- All the windows of a 1:24 toy coupe, dark enough to hide the inside. It also catches water spilt beside a roof tank.
- Datum: floor under the rear axle; x right, y forward, z up, in mm.
- Shell: 1.5 thick, outer surface supplied as CAD, with openings for windscreen, two rear and two side windows. The part enters from below.
- Roof boss, 5 across with a 1.8 pilot, at (0, 56), face at z 50. Two 2.5 pegs at (±25.8, 12), ending at z 42.
- It carries a lamp board, 28 x 12 x 1.2, under the boss: a 2.5 hole in the middle, 1.7 holes 7 to each side.
- Water falls over a tray's edge at about x ±16 up to y 14, then ±11 up to y 24; the tray's underside is z 36.2. Drain holes, 3.4 across, lie below, at (±14.8, -13.5); a gearbox ends at y -10.2.
- The tank stands on that tray and rises through the part to z 59: half width 17 at y -20.3 and 19.3 at y 15, then a round end of radius 11.2 about (0, 29). Except at the rear windows, a wall of the shell rises from the tray round the tank, its outer face up to 1.65 outside that outline.
- The shell's two air outlets fill the room behind a line from (±14, -20.5) to (±32, -2.5), from z 34 to 46.
- No load. 200,000 a year.

One piece does both jobs, so I mould it in smoked polystyrene: clear, stiff and cheap, though brittle, which it can be as it carries only the small lamp board. It is a canopy 1.2 mm thick that lies 1.7 mm under the roof's outer surface, so 0.2 mm clear of the shell's wall.

In the windscreen and rear windows, panes rise to 0.25 mm below the skin, with 0.2 to 0.4 mm free round their edges: they are drawn 0.45 mm inside the openings' outline at roof height, and the openings narrow by 0.6° a side below it. Behind the side windows the canopy itself is the glass.

One screw through board and canopy into the roof boss holds both. The canopy has 2.9 mm holes for the shell's pegs, and two 1.5 mm pins of its own locate the board.

A gutter hangs under each rear pane. Its trough starts about 1 mm inside the tray's edge, so drops from that edge fall into it. It is 1.6 mm deep, with its lip 0.2 mm under the tray. The rear end is open at y -14, past the gearbox and partly over the drain.

The model, in CadQuery:

```python
"""Glazing."""

import math
import cadquery as cq

THIN = 1.2
DRAFT = 0.6  # degrees
BOSS_D = 5
SCREW_HOLE = 2.5
CABIN_NET = [
    [(0, -24, 29), (10, -23, 29), (15, -20, 29), (26, -11, 29), (30.5, -7, 29), (32, 2, 29), (33, 14, 29), (34, 32, 29), (34, 56, 29), (34, 84, 29), (29, 104, 29), (13, 113, 29), (0, 114, 29)],
    [(0, -23.5, 37), (10, -22.5, 37), (15, -19.5, 37), (25.5, -10.5, 37), (30, -6.5, 37), (31.5, 2, 39), (32.5, 14, 40), (33.5, 32, 40), (33, 56, 38), (32.5, 82, 37), (27, 100, 36), (12, 108, 36), (0, 109, 36)],
    [(0, -23, 41), (10, -22, 41), (15, -19, 41), (25, -10, 41), (29.5, -6, 41), (31, 2.5, 43.5), (32, 14, 45), (33, 32, 44), (32, 56, 42), (31.5, 79, 40), (25, 95, 40), (11, 102, 40), (0, 103, 40)],
    [(0, -16, 44), (9, -15, 44), (14, -13, 44), (22, -6, 44.5), (26, -2, 45), (28.5, 6, 47.5), (31, 17, 49), (32, 33, 49), (30.5, 54, 48), (29.5, 73, 46), (23, 86, 46), (10, 92, 46.5), (0, 93, 46.5)],
    [(0, 2, 52), (8, 2, 52), (13, 3, 52), (19, 7, 51.5), (23, 12, 52), (26, 17, 53), (29, 25, 55), (30, 36, 56.5), (28.5, 50, 56), (26.5, 64, 53), (20, 73, 53.5), (9, 77, 54), (0, 78, 54)],
    [(0, 18, 58), (6, 18, 58), (10, 18.5, 58), (15, 20, 57.8), (18, 22, 57.3), (20, 25, 57.3), (21, 29, 57.6), (21, 36, 58), (20, 45, 58), (18, 53, 57.5), (13, 58, 58), (7, 60, 58.5), (0, 60, 58.5)],
    [(0, 25, 58.8), (2, 25, 58.8), (3, 25.5, 58.8), (4, 26, 58.8), (5, 26.5, 58.8), (5.5, 27.5, 58.8), (6, 28.5, 58.8), (6, 30, 58.8), (5.5, 31.5, 58.8), (5, 33, 58.8), (3.5, 34, 58.8), (2, 34.5, 58.8), (0, 34.5, 58.8)],
]
REAR_WINDOW = [(16, -16.8), (22.7, -7), (23.6, 24), (11, 24), (11, 14), (16, 14)]
WINDSCREEN = [(4, 71.4), (12, 70.2), (19.5, 67.5), (25, 86), (22, 92), (17, 97), (10.5, 100.2), (3.5, 101.4)]
GLASS = (0.25, 1.7, 2.9)  # depths under the skin of the panes, and of the glazing's top and underside
GLASS_FOOT = 38
GUTTER = [(14, -14), (18.8, -14), (18.8, -10.8), (20.7, 16.7), (12.8, 16.7), (12.8, 26), (9, 26), (9, 12), (14, 12)]
TROUGH = [(15, -15), (17.7, -15), (17.7, -10.8), (19.5, 15.5), (11.6, 15.5), (11.6, 25), (10, 25), (10, 13), (15, 13)]
GUTTER_Z = (33.3, 34.4, 36)  # its underside, floor and lip
ROOF_SCREW = (0, 56, 50)  # holds the glazing and the light board
GLASS_PEG = (25.8, 12, 42)
TANK_WIDTHS = (17, 19.3)  # half widths at y -20.3 and at the front
TANK_FRONT_Y = 15
TANK_TOP = 59
FILLER_Y = 29
FILLER_PLATFORM_R = 11.2
JOURNAL_D = 2.5
BOARD_T = 1.2
LIGHT_PEG_X = 7


def both(points):
    """A right half's outline with its mirror image."""
    return [*points, *((-x, y) for x, y in reversed(points) if x)]


def flipped(points):
    return [(-x, y) for x, y in reversed(points)]


def outline(points, r=0, grow=0):
    wire = cq.Wire.makePolygon([cq.Vector(x, y, 0) for x, y in points], close=True)
    if grow:
        wire = wire.offset2D(grow, "intersection")[0]
    face = cq.Face.makeFromWires(wire)
    return face.fillet2D(r, face.Vertices()) if r else face


def prism(face, z, depth, draft=0):
    return cq.Workplane(obj=face.translate(cq.Vector(0, 0, z))).extrude(depth, taper=draft)


def sharp_prism(face, z, depth, draft):
    """A drafted prism whose corners stay sharp all the way."""
    start = face.outerWire()
    end = start.offset2D(-abs(depth) * math.tan(math.radians(draft)), "intersection")[0]
    return cq.Workplane(obj=cq.Solid.makeLoft([
        start.translate(cq.Vector(0, 0, z)),
        end.translate(cq.Vector(0, 0, z + depth)),
    ]))


def hanging(face, top, bottom, draft=DRAFT):
    """A plan drawn down from one level to another, narrowing as it goes."""
    return sharp_prism(face, top, bottom - top, draft)


def post(x, y, d, root, tip, draft=DRAFT):
    """A round boss, d across at its tip, that widens toward its root."""
    length = abs(tip - root)
    foot, way = cq.Vector(x, y, root), cq.Vector(0, 0, math.copysign(1, tip - root))
    if draft:
        solid = cq.Solid.makeCone(d / 2 + length * math.tan(math.radians(draft)), d / 2, length, foot, way)
    else:
        solid = cq.Solid.makeCylinder(d / 2, length, foot, way)
    return cq.Workplane(obj=solid)


def pair(shape):
    return shape.mirror("YZ", union=True)


def rings_of(net):
    return [[cq.Vector(*p) for p in half[::-1]] + [cq.Vector(-p[0], p[1], p[2]) for p in half[1:-1]] for half in net]


def sunk(rings, depth):
    """The control rings of a surface that lies so deep under theirs."""
    out = []
    for k, ring in enumerate(rings):
        near, row = rings[max(k - 1, 0):k + 2], []
        for j, p in enumerate(ring):
            along = (ring[(j + 1) % len(ring)] - p).normalized() + (p - ring[j - 1]).normalized()
            inward = along.cross(sum(((b[j] - a[j]).normalized() for a, b in zip(near, near[1:])), cq.Vector()))
            if k == 0:
                inward = cq.Vector(inward.x, inward.y, 0)
            elif k == len(rings) - 1:
                inward = cq.Vector(0, 0, -1)
            row.append(p + inward.normalized() * depth)
        out.append(row)
    return out


def fair_ring(poles):
    """The closed uniform cubic B-spline of a control ring."""
    n = len(poles)
    knots = [(poles[j - 1] + poles[j] * 4 + poles[(j + 1) % n]) * (1 / 6) for j in range(n)]
    tangent = (poles[1] - poles[-1]) * 0.5
    edge = cq.Edge.makeSpline(
        knots + knots[:1],
        tangents=[tangent, tangent],
        parameters=[float(j) for j in range(n + 1)],
        scale=False,
    )
    return cq.Wire.assembleEdges([edge])


def hull(rings, steps=4):
    """A fair solid lofted inside its control rings."""
    rows = [[a * 2 - b for a, b in zip(*rings[:2])], *rings, [b * 2 - a for a, b in zip(*rings[-2:])]]
    sections = []
    for i in range((len(rings) - 1) * steps + 1):
        k = min(i // steps, len(rings) - 2)
        t = i / steps - k
        weights = ((1 - t) ** 3, 3 * t**3 - 6 * t**2 + 4, -3 * t**3 + 3 * t**2 + 3 * t + 1, t**3)
        poles = [sum((p * (w / 6) for p, w in zip(column, weights)), cq.Vector()) for column in zip(*rows[k:k + 4])]
        sections.append(fair_ring(poles))
    return cq.Solid.makeLoft(sections)


def cabin(depth=0):
    return cq.Workplane(obj=hull(sunk(rings_of(CABIN_NET), depth)))


def glazing_opening():
    """Where the tank and its tray pass through the canopy, in plan."""
    x, y = REAR_WINDOW[0]
    return outline(both([(x + 3.3, -30), (x + 3.3, y + 5.5), (x + 1.85, y + 6), (TANK_WIDTHS[1] + 0.3, TANK_FRONT_Y + 0.6), (FILLER_PLATFORM_R + 0.5, TANK_FRONT_Y + 0.6), (FILLER_PLATFORM_R + 0.5, 23.4), (13.3, 23.4), (13.3, FILLER_Y)]))


def glazing_plan():
    """What is left of the canopy in plan: it clears the tank and its tray, and ends ahead of the shell's air outlets."""
    (x0, y0), (x1, y1) = REAR_WINDOW[:2]
    plan = outline(both([(x0, y0 - 0.8), (x1 + 1.2, y1 - 0.6), (25.6, y1 + 4), (40, y1 + 4), (40, 120)]))
    filler = cq.Face.makeFromWires(cq.Wire.makeCircle(13.3, cq.Vector(0, FILLER_Y, 0), cq.Vector(0, 0, 1)))
    return plan.cut(glazing_opening()).cut(filler).Faces()[0]


def gutter_blocks(top):
    """The room that the gutters take, up to a level"""
    return pair(sharp_prism(outline(GUTTER), GUTTER_Z[0], top - GUTTER_Z[0], -DRAFT))


def gutters():
    """They catch what is spilt beside the tank or runs off the tray"""
    _, floor, lip = GUTTER_Z
    return (
        gutter_blocks(GLASS_FOOT)
        .cut(hanging(glazing_opening(), GLASS_FOOT, lip))
        .cut(pair(hanging(outline(TROUGH), lip, floor)))
    )


def panes(shrink):
    return [outline(both(WINDSCREEN), 4 - shrink, -shrink), *(outline(points, 0.5, -shrink) for points in (REAR_WINDOW, flipped(REAR_WINDOW)))]


def glazing_top():
    """The glazing's outside, as a solid: a canopy under the roof, with panes that rise into the rear window and the windscreen."""
    x, y, foot = ROOF_SCREW
    windscreen, right, left = (prism(pane, 36, 24) for pane in panes(0.45))
    raised = windscreen.union(right).union(left).intersect(cabin(GLASS[0]))
    return (
        cabin(GLASS[1])
        .union(raised)
        .intersect(prism(glazing_plan(), GLASS_FOOT, 22, DRAFT))
        .cut(post(x, y, BOSS_D + 0.3, TANK_TOP, foot))
        .cut(pair(post(*GLASS_PEG[:2], JOURNAL_D + 0.4, 52, 36, 0)))
        .union(gutters())
    )


def glazing_room():
    x, y, foot = ROOF_SCREW
    under_windscreen = prism(panes(0.45 + THIN)[0], 36, 24).intersect(cabin(GLASS[0] + THIN))
    return (
        cabin(GLASS[2])
        .union(under_windscreen)
        .cut(gutter_blocks(TANK_TOP))
        .cut(post(x, y, BOSS_D + 0.3 + 2 * THIN, TANK_TOP, foot - THIN))
        .cut(pair(post(x + LIGHT_PEG_X, y, JOURNAL_D, TANK_TOP, foot - THIN)))
        .cut(pair(post(x + LIGHT_PEG_X, y, 1.5, foot, foot - THIN - BOARD_T, 0)))
        .union(post(x, y, SCREW_HOLE, foot - 2, foot + 0.5, 0))
    )


result = glazing_top().cut(glazing_room())
```
